- Driven gear of a single-stage gearbox, carried by the pump's own crankshaft.
- Datum: the crankshaft's shoulder, z = 0, which the gear is clamped against. The shaft is 40 mm, with a 12 mm key standing 3 mm proud, and ends just short of z = 80. A bolted washer, 62 mm across, clamps the gear at z = 80 with 22 kN.
- Pinion: 29 teeth, module 3, pressure angle 20°, left-hand helix 17.11°, from z = 29.5 to 74.5, axis 113 mm away. Ratio 1.483; total backlash about 0.3 mm, shared equally.
- Load: 525 Nm at 998 rpm, either way; 7.8 kN tangential, 3.0 kN separating, 2.4 kN axial.
- Clearances: fixed screw heads on a 142 mm circle reach z = 27.8; case wall at 83 mm radius.
- Runs in gear oil up to 118 °C.
- Has to be pulled off the shaft on site.
- Quantity: 3,000 a year.

The ratio gives 43 teeth, right-handed, with a tip radius of 70.5 mm. I make the face 40 mm wide and centre it on the pinion, from z = 32 to 72. That leaves 4 mm to the screw heads and 2.5 mm of pinion beyond each side.

The hub runs the full 80 mm from shoulder to washer, so the clamping force passes straight through it. At 65 mm across it keeps more than 8 mm of metal over the keyway corners. The keyway is 3.3 mm deep, so the key drives on its flanks and not its top, and it runs right through so that it can be broached.

The blank is a 16MnCr5 forging, turned, hobbed and carburised, with the 40 H7 bore ground and the flanks honed afterwards. The disc stays solid. Two M8 holes at 50 mm radius go right through it for a puller.

The model, in FreeCAD:

```python
"""Gear wheel. The crankshaft's shoulder, the datum, lies at z = 10.5 here, not at z = 0."""

import math
import FreeCAD as App
import Part
from FreeCAD import Vector

CENTRES = 113
SCREW_D = 8
MODULE, PRESSURE_ANGLE, PINION_TEETH, WHEEL_TEETH = 3, 20, 29, 43
HELIX = math.degrees(math.acos(MODULE * (PINION_TEETH + WHEEL_TEETH) / (2 * CENTRES)))
BACKLASH = 0.16
MESH_Z = 62.5
WHEEL_FACE = 40
KEY_W = 12
KEYWAY = 3.3
KEY_CORNER = 0.5
HUB_D, HUB_FROM, HUB_TO, BORE_D = 65, 10.5, 90.5, 40  # H7 bore for the pump's shaft
BORE_CHAMFER, PULLER_HOLES = 2, [(0, 50), (0, -50)]


def pitch_r(teeth):
    return CENTRES * teeth / (PINION_TEETH + WHEEL_TEETH)


def spline(points):
    curve = Part.BSplineCurve()
    curve.interpolate(points)
    return curve.toShape()


def tooth_gaps(teeth, face, helix):
    """The involute gaps of a helical gear, with a tooth on +x in the middle of its face."""
    r, length = pitch_r(teeth), face + 2
    base = r * math.cos(math.atan(math.tan(math.radians(PRESSURE_ANGLE)) / math.cos(math.radians(helix))))
    root, twist = r - 1.25 * MODULE, math.degrees(length * math.tan(math.radians(helix)) / r)

    def involute(at):
        return math.tan(math.acos(base / at)) - math.acos(base / at)

    def half_gap(at):
        return math.pi / teeth / 2 + BACKLASH / r / 2 + involute(at) - involute(r)

    radii = [root + MODULE * k for k in (0.45, 0.6, 0.9, 1.25, 1.8, 2.4)]
    left = [Vector(at * math.cos(half_gap(at)), at * math.sin(half_gap(at)), 0) for at in radii]
    right = [Vector(p.x, -p.y, 0) for p in left]
    profile = Part.Wire([
        spline(left),
        Part.Arc(left[-1], Vector(r + 2 * MODULE, 0, 0), right[-1]).toShape(),
        spline(right[::-1]),
        Part.Arc(right[0], Vector(root, 0, 0), left[0]).toShape(),
    ])

    # straight spine on the axis, with a helix to turn the profile
    spine = Part.Wire([Part.makeLine(Vector(0, 0, 0), Vector(0, 0, length))])
    pipe = Part.BRepOffsetAPI.MakePipeShell(spine)
    pipe.setAuxiliarySpine(Part.makeHelix(360 / twist * length, length, 1), True, 0)
    pipe.add(profile)
    pipe.build()
    pipe.makeSolid()
    cutter = pipe.shape()
    cutter.translate(Vector(0, 0, MESH_Z - length / 2))
    return [
        cutter.rotated(Vector(0, 0, 0), Vector(0, 0, 1), (k + 0.5) * 360 / teeth - twist / 2)
        for k in range(teeth)
    ]


bore, hub, tip = BORE_D / 2, HUB_D / 2, pitch_r(WHEEL_TEETH) + MODULE
z0, z1 = MESH_Z - WHEEL_FACE / 2, MESH_Z + WHEEL_FACE / 2

lower = [
    Vector(bore, 0, HUB_FROM + BORE_CHAMFER),
    Vector(bore + BORE_CHAMFER, 0, HUB_FROM),
    Vector(hub - 1, 0, HUB_FROM),
    Vector(hub, 0, HUB_FROM + 1),
    Vector(hub, 0, z0 - 10),
]
rim = [
    Vector(hub + 10, 0, z0),
    Vector(tip - 1, 0, z0),
    Vector(tip, 0, z0 + 1),
    Vector(tip, 0, z1 - 1),
    Vector(tip - 1, 0, z1),
    Vector(hub + 5, 0, z1),
]
upper = [
    Vector(hub, 0, z1 + 5),
    Vector(hub, 0, HUB_TO - 1),
    Vector(hub - 1, 0, HUB_TO),
    Vector(bore + BORE_CHAMFER, 0, HUB_TO),
    Vector(bore, 0, HUB_TO - BORE_CHAMFER),
    lower[0],
]
c45 = math.sqrt(0.5)
lower_mid = Vector(hub + 10 - 10 * c45, 0, z0 - 10 + 10 * c45)
upper_mid = Vector(hub + 5 - 5 * c45, 0, z1 + 5 - 5 * c45)
section = Part.Wire([
    Part.makePolygon(lower),
    Part.Arc(lower[-1], lower_mid, rim[0]).toShape(),
    Part.makePolygon(rim),
    Part.Arc(rim[-1], upper_mid, upper[0]).toShape(),
    Part.makePolygon(upper),
])
wheel = Part.Face(section).revolve(Vector(0, 0, 0), Vector(0, 0, 1), 360)
wheel = wheel.cut(tooth_gaps(WHEEL_TEETH, WHEEL_FACE, HELIX))

keyway = Part.makeBox(bore + KEYWAY, KEY_W, HUB_TO, Vector(0, -KEY_W / 2, 0))
keyway = keyway.makeFillet(KEY_CORNER, [e for e in keyway.Edges if e.BoundBox.ZLength > HUB_TO / 2])
wheel = wheel.cut(keyway)

# M8 for a puller
puller_holes = [Part.makeCylinder(SCREW_D / 2, HUB_TO, Vector(x, y, 0)) for x, y in PULLER_HOLES]
result = wheel.cut(puller_holes).removeSplitter()
Part.show(result)
```
